The rotor of a flat wrist joint connects a servo horn to a square face and turns ±90° over a fixed plate at z = 0, under 3.4 N m of torque at stall and an overturning moment of 3 N m. On its axis it takes a bearing 21 mm in diameter from z = 8 to 12 and the horn at z = 12.8, with four M2 screws at 14 mm radius; the face lies at z = 3.4 with M2 screws at 38.6 mm on its diagonals, magnets of 4.8 mm diameter beside them at 42.4 and ±6.1 mm, of which one at each corner stands 0.6 mm out towards the part, and an opening that reaches 36.2 mm along the diagonals. The plate is round to 35.5 mm with four tabs to 42 mm, and its rim is broken by a slot 20.4 mm wide and a notch 6 mm wide. The bearing's carrier stands on it, 19.5 mm in radius and up to z = 7.6, and three stacked wires of 1.3 mm diameter lie between 20 and 31 mm radius up to z = 4.5 and must get out to one corner of the face. Make 12 a year.

The horn sits 9.4 mm above the face's underside, so the part is a hub that rises through the opening on four arched arms, with feet under the face's corners. I print it solid in PLA on its flat top, so the layers run along the arms, then mill the bearing's seat and the ring in one set-up.

One bearing only 4 mm wide can't hold 3 N m square. An unbroken ring, 33 to 35.5 mm in radius, therefore runs 0.05 mm above the plate's rim and touches after 0.08° of tilt. Towards a foot, the bearing then only holds down 3 / 0.0355 = 85 N. Between two feet the slender ring gives, and the load goes to their near edges, 29 mm out in the direction of tilt, so there the bearing holds down 3 / 0.029 = 103 N.

The feet pass over the plate's tabs, where an edge could catch under load. They stand 0.35 mm higher than the ring, and their soles rise another 0.6 mm to the sides and toe.

The arms are 12 mm wide with 16 mm fillets. A notch 1.6 mm deep in the ring's top lets the wires out.

The model, in FreeCAD:

```python
"""Wrist spider. z = 0 is the ring's underside, 0.05 mm above the plate's top.
PLATE_TOP, BEARING_Z and SPIDER_Z are heights over a plane 6.2 mm below the plate's top."""

import math
import FreeCAD as App
import Part
from FreeCAD import Vector

PITCH = 101.6
HALF = PITCH / 2
PLY = 1.6  # each of the face's two layers
FACE = 2 * PLY
MAGNET_R, MAGNET_Y = 42.4, 6.1
PILOT_D, PILOT_H = 5.1, 1  # notch that locates the part on the magnets that stand out towards it
SCREW_R = 38.6
M2_INSERT = 3
CORNERS = (0, 90, 180, 270)
HORN_SEAT = 15.8
HORN_SCREW_R = 14
BEARING_D = 21
BEARING_W = 4
BEARING_PLAY = 0.04  # bond line of a bearing's seats, which are machined after printing
OUTER_SHOULDER = 19.4
WRIST = 4 * FACE
PLATE_T = 3
WRIST_PLATE_R = 35.5
PLATE_TOP = FACE + PLATE_T
CARRIER_H = 7.6
BEARING_Z = PLATE_TOP + CARRIER_H + 0.4
SPIDER_Z = PLATE_TOP + 0.05  # its ring is faced with the bearing's seat, and comes down on the plate before the bearing has tilted 0.1 degree
RING_R, FOOT_RELIEF = 33, 0.35  # the unbroken ring glides on the plate's rim and bridges its gaps; the feet stand clear
SOLE_RISE, SOLE_RAMP, TOE_RAMP = 0.6, 2.5, 1.5  # a foot's sole rises to its sides and its toe, so that a loaded foot passes over the plate's tabs
RING_NOTCH, RING_NOTCH_H = (-35, -19), 1.6  # angles from a leg between which the wires cross the ring
SPIDER_ARM_W, SPIDER_FILLET, SPIDER_HUB_R, SPIDER_LEG, SPIDER_R = 12, 16, 20, (31.6, 35.9), 41.8

ORIGIN, Z_AXIS = Vector(0, 0, 0), Vector(0, 0, 1)


def polar(r, angle):
    return r * math.cos(math.radians(angle)), r * math.sin(math.radians(angle))


def magnet_spots(hands=(1, -1)):
    """Hand 1 is the magnet of each corner that stands out towards this part, and -1 the one that is sunk on this side."""
    return [App.Rotation(Z_AXIS, a).multVec(Vector(MAGNET_R, hand * MAGNET_Y, 0)) for a in CORNERS for hand in hands]


under, top, foot = BEARING_Z - SPIDER_Z, FACE + HORN_SEAT - SPIDER_Z, WRIST - FACE - SPIDER_Z
leg_in, leg_out = SPIDER_LEG
seat = (BEARING_D + BEARING_PLAY) / 2

points = [Vector(x, 0, z) for x, z in (
    (SPIDER_HUB_R, top), (OUTER_SHOULDER / 2, top), (OUTER_SHOULDER / 2, under + BEARING_W), (seat, under + BEARING_W), (seat, under + 0.4),
    (seat + 0.4, under), (SPIDER_HUB_R + 2, under), (leg_in, 4.3), (leg_in, FOOT_RELIEF), (SPIDER_R - TOE_RAMP, FOOT_RELIEF),
    (SPIDER_R, FOOT_RELIEF + SOLE_RISE), (SPIDER_R, foot), (leg_out, foot), (leg_out, 7.6))]
start, end = points[-1], points[0]
chord = end - start
sagitta = 40 - math.sqrt(40**2 - (chord.Length / 2) ** 2)
crown = (start + end) * 0.5 + Vector(chord.z, 0, -chord.x) * (sagitta / chord.Length)
profile = Part.Wire(Part.makePolygon(points).Edges + [Part.Arc(start, crown, end).toShape()])
spider = Part.Face(profile).revolve(ORIGIN, Z_AXIS, 360)
spider.rotate(ORIGIN, Z_AXIS, 45)  # keeps the seam between the arms

cross = Part.makeBox(2 * HALF, SPIDER_ARM_W, top, Vector(-HALF, -SPIDER_ARM_W / 2, 0))
cross = cross.fuse(Part.makeBox(SPIDER_ARM_W, 2 * HALF, top, Vector(-SPIDER_ARM_W / 2, -HALF, 0))).removeSplitter()
inner = [e for e in cross.Edges if math.hypot(e.CenterOfMass.x, e.CenterOfMass.y) < SPIDER_ARM_W]
cross = cross.makeFillet(SPIDER_FILLET, inner)
holes = [Part.makeCylinder(M2_INSERT / 2, top, Vector(*polar(r, a), 0)) for r in (HORN_SCREW_R, SCREW_R) for a in CORNERS]
spider = spider.common(cross.cut(holes))

# ramps at the soles' sides
ramps = []
for side in (1, -1):
    edge = side * SPIDER_ARM_W / 2
    a = Vector(edge - side * SOLE_RAMP, -HALF, FOOT_RELIEF)
    b = Vector(edge, -HALF, FOOT_RELIEF)
    c = Vector(edge, -HALF, FOOT_RELIEF + SOLE_RISE)
    ramp = Part.Face(Part.makePolygon([a, b, c, a])).extrude(Vector(0, 2 * HALF, 0))
    ramps += [ramp, ramp.rotated(ORIGIN, Z_AXIS, 90)]
spider = spider.cut(ramps)

ring = [Vector(x, 0, z) for x, z in (
    (RING_R + FOOT_RELIEF, 0), (WRIST_PLATE_R - FOOT_RELIEF, 0), (WRIST_PLATE_R, FOOT_RELIEF),
    (WRIST_PLATE_R, foot), (RING_R, foot), (RING_R, FOOT_RELIEF))]
ring = Part.Face(Part.makePolygon(ring + ring[:1])).revolve(ORIGIN, Z_AXIS, 360)
spider = spider.fuse(ring).removeSplitter()

notch = [Vector(0, 0, foot)] + [Vector(*polar(HALF, a), foot) for a in RING_NOTCH]
notch = Part.Face(Part.makePolygon(notch + notch[:1])).extrude(Vector(0, 0, -RING_NOTCH_H))
pilots = [Part.makeCylinder(PILOT_D / 2, PILOT_H, spot + Vector(0, 0, foot - PILOT_H)) for spot in magnet_spots()]
spider = spider.cut([notch] + pilots).removeSplitter()

result = spider
Part.show(result)
```
